- Needed: 60 a year.
- Ties together two 10 mm plates that slide along a square beam and carry a track's front wheel. It also takes the screw that pushes them forward to tension the belt.
- Datum: the beam's axis. The beam is 60 square, so its top is 30 above.
- Plates: outer faces 80 apart, upper edges 30.15 above the datum.
- Tension screw: M12, parallel to the beam, 46 above the datum. It pushes on a fixed stop behind, and has a lock nut in front.
- Loads: 4 kN along the screw while the belt is set; 12 kN down onto the beam when the robot stands on its front wheels in a pipe.
- Wet and gritty.

This piece does two jobs: it is the nut for the tension screw and the upper side of a sleeve round the beam. A block of S355 plate, 80 x 32 and 12 thick, is welded across the upper edges of both plates.

Its lower edge lies at 30.15, so it clears the beam by 0.15 and bears on it as soon as the wheel is pushed up. It reaches 16 mm above the screw's axis, to leave metal round the thread.

The screw bends it between the plates: 4,000 × 70 / 4 = 70 N m. At the hole 20 mm of height is left, and 12 mm of thickness gives 147 MPa there. The same 12 mm gives the M12 thread a length of one diameter. The blank is laser-cut; the thread is drilled and tapped in a jig after welding, when its direction is settled.

CAD program (CadQuery, mm):

```python
"""Fork bridge. The origin is on the tension screw's axis, 46 above the beam's axis, in the rear face; y is up, and z runs forward along the beam."""

import cadquery as cq

BEAM = 60
CHEEK_T = 10
JACK_V = 46
JACK_T = 12
FORK_H = BEAM + 0.3

result = (
    cq.Workplane("XY")
    .moveTo(-BEAM / 2 - CHEEK_T, FORK_H / 2 - JACK_V)
    .lineTo(BEAM / 2 + CHEEK_T, FORK_H / 2 - JACK_V)
    .lineTo(BEAM / 2 + CHEEK_T, 16)
    .lineTo(-BEAM / 2 - CHEEK_T, 16)
    .close()
    .moveTo(0, 0)
    .circle(12 / 2)
    .extrude(JACK_T)
)
```
